Two of these carry the cooling coil of a cabinet air conditioner, one at each end of its fins, and hold it off a sheet-metal partition. One design should serve both ends.

Sizes are in mm: x to the right from the plate's left face, y back and z up from the coil's centre.

- **Tubes:** eight, threaded at 5.8 diameter and then expanded to 6.0. z = -42 to 42 in steps of 12; y alternates +8, -8 from the bottom.
- **Probe:** 4 diameter, at y = -8, z = 6.
- **Partition:** its face is at y = -48.5. At both ends its 4.5 holes lie at x = 8, z = 0 and 32. M4 screws come from the far side, with the coil already in place.
- **Air seal:** foam with its free surface at y = 12.3 must be pressed by the plate's rear edge.
- **Room:** a heater starts at z = 54.
- **Load:** wet coil 0.4 kg at 5 g, 0.4 x 9.81 x 5 = 20 N, so 10 N per plate.
- **Surroundings:** damp air.
- **Quantity:** 6,000 a year.

One bent sheet can be both tube plate and bracket. I laser cut it from 1 mm galvanised steel, whose zinc suits the damp air, and fold it once. No press tool is needed at 6,000 a year.

The plate is 30 x 100, with 6.0 holes that the expanded tubes fill. Its rear edge at y = 15 presses the foam by 2.7 mm. An arm 56 high reaches forward to the partition and ends in a 15 mm foot. The foot points right at both ends, as the partition's holes do, so no mirrored version is needed.

Nobody can hold a nut behind the coil, so the foot has two 5.4 holes for M4 clinch nuts. They start 3.1 mm beyond the bend.

A sideways jolt is the worst case, since it bends the thin sheet. Through the nut holes the stress is 10 x 48.5 / ((56 - 2 x 5.4) x 1² / 6) = 64 MPa. This steel typically yields above 140 MPa.

CAD program (CadQuery, mm):

```python
"""End plate."""

import cadquery as cq

T = 1.0
BEND_R = 1.2
LIP = 15
CLINCH = 5.4
UPPER_Y = 50
PLAY = 0.1  # on the diameter of the probe's hole
EVAP_Y = 99.5
EVAP_D = 30
EVAP_H = 100
EVAP_TUBES = [(8 * (-1) ** k, 12 * (k - 3.5)) for k in range(8)]  # a zigzag from the bottom up, in y and z
PROBE = (-8, 6)
PROBE_D = 4
END_ARM, END_SCREWS = (-12, 44), [(8, 0), (8, 32)]
LARGE = (6, 0.45, 12)

wall = UPPER_Y + 1.5 * T - EVAP_Y

arm = (
    cq.Workplane("XY")
    .workplane(offset=END_ARM[0])
    .moveTo(0, 0)
    .lineTo(0, wall + T / 2 + BEND_R)
    .tangentArcPoint((BEND_R + T, -BEND_R - T))
    .lineTo(LIP, wall - T / 2)
    .lineTo(LIP, wall + T / 2)
    .lineTo(T + BEND_R, wall + T / 2)
    .tangentArcPoint((-BEND_R, BEND_R))
    .lineTo(T, 0)
    .close()
    .extrude(END_ARM[1] - END_ARM[0])
)

plate = (
    cq.Workplane("XY")
    .box(T, EVAP_D, EVAP_H, centered=(False, True, True))
    .union(arm)
    .copyWorkplane(cq.Workplane("YZ", origin=(T, 0, 0)))
    .pushPoints(EVAP_TUBES)
    .hole(LARGE[0])
    .copyWorkplane(cq.Workplane("YZ", origin=(T, 0, 0)))
    .pushPoints([PROBE])
    .hole(PROBE_D + PLAY)
    .copyWorkplane(cq.Workplane("XZ", origin=(0, wall - T / 2, 0)))
    .pushPoints(END_SCREWS)
    .hole(CLINCH)
)

result = plate
```
